- Half of the joint between a syringe's plunger and an M3 pin. Two like halves face each other, 1 mm apart; four joints a kit, 40,000 halves a year.
- Datum: the pin; the plunger lies toward -x.
- The plunger's thumb pad is 14.5 mm across and 2 mm thick, centred at x = -10. Behind it the stem is a cross of two 1 mm ribs. One rib lies in the gap between the halves, the other crosses both of them. From the pad to the pin, where there is no rib, a 1 mm acetal shim fills the gap; the pin and the clamping bolt pass through it.
- The neighbours on the pin leave 7.4 mm for the whole joint at one place and 7.5 mm at the other three. It must turn freely.
- Push up to 18 N, pull up to 10 N, shared by both halves.
- Pupils fit it with hand tools, and it must come off a worn syringe.

The joint must pull as well as push, so it wraps the thumb pad instead of just touching it. A T-shaped slot does this: 14.8 x 2.3 mm across for the pad, and a 2.3 mm stem, open at the back, for the crossing rib. The two halves close on the pad from both sides.

With at least 7.4 mm on the pin and a 1 mm gap, 3 mm plywood makes the joint 7 mm thick and leaves 0.2 mm a side or a little more. It is laser-cut.

The head is 21 x 8.5 mm, about 3.1 mm of wood all round the pad. On the pull each back jaw takes 2.5 N and bends with less than 3 MPa. A 9 mm neck carries the 3.2 mm pin hole and, 5.8 mm behind it, a 2.2 mm hole for the M2 bolt that clamps the halves and lets them come apart again.

The model, in FreeCAD:

```python
"""Rod cheek. Half a rod end, about its pin: the T-slot takes the thumb pad and one rib of the plunger."""

import FreeCAD as App
import Part
from FreeCAD import Vector

T = 3
FLANGE_PLAY = 0.3  # round a syringe's flange or thumb pad in its slot
PIN_HOLE = 3.2
SMALL_HOLE = 2.2
CORNER = 2

WORKING_PAD = 14.5  # thumb pad, 5 ml
PAD_T = 2
EYE_R = 4.5
ROD_PAD, ROD_SCREW = 10, 5.8  # thumb pad and clamping screw, from the pin
ROD_HEAD_L, ROD_HEAD_W = 8.5, 21
ROD_SLOT = PAD_T + FLANGE_PLAY

head = Part.makeBox(ROD_HEAD_L, ROD_HEAD_W, T, Vector(-ROD_PAD - ROD_HEAD_L / 2, -ROD_HEAD_W / 2, 0))
head = head.makeFillet(CORNER, [e for e in head.Edges if e.BoundBox.ZLength > T / 2])

eye_wire = Part.Wire([
    Part.makeLine(Vector(-ROD_SCREW, -EYE_R, 0), Vector(0, -EYE_R, 0)),
    Part.Arc(Vector(0, -EYE_R, 0), Vector(EYE_R, 0, 0), Vector(0, EYE_R, 0)).toShape(),
    Part.makeLine(Vector(0, EYE_R, 0), Vector(-ROD_SCREW, EYE_R, 0)),
    Part.makeLine(Vector(-ROD_SCREW, EYE_R, 0), Vector(-ROD_SCREW, -EYE_R, 0)),
])
eye = Part.Face(eye_wire).extrude(Vector(0, 0, T))

cheek = head.fuse(eye).removeSplitter()

pad_w = WORKING_PAD + FLANGE_PLAY
pad_slot = Part.makeBox(ROD_SLOT, pad_w, T, Vector(-ROD_PAD - ROD_SLOT / 2, -pad_w / 2, 0))
rib_slot = Part.makeBox(ROD_HEAD_L, ROD_SLOT, T, Vector(-ROD_PAD - ROD_HEAD_L, -ROD_SLOT / 2, 0))
pin_hole = Part.makeCylinder(PIN_HOLE / 2, T)
screw_hole = Part.makeCylinder(SMALL_HOLE / 2, T, Vector(-ROD_SCREW, 0, 0))
for tool in (pad_slot, rib_slot, pin_hole, screw_hole):
    cheek = cheek.cut(tool)

result = cheek.removeSplitter()
Part.show(result)
```
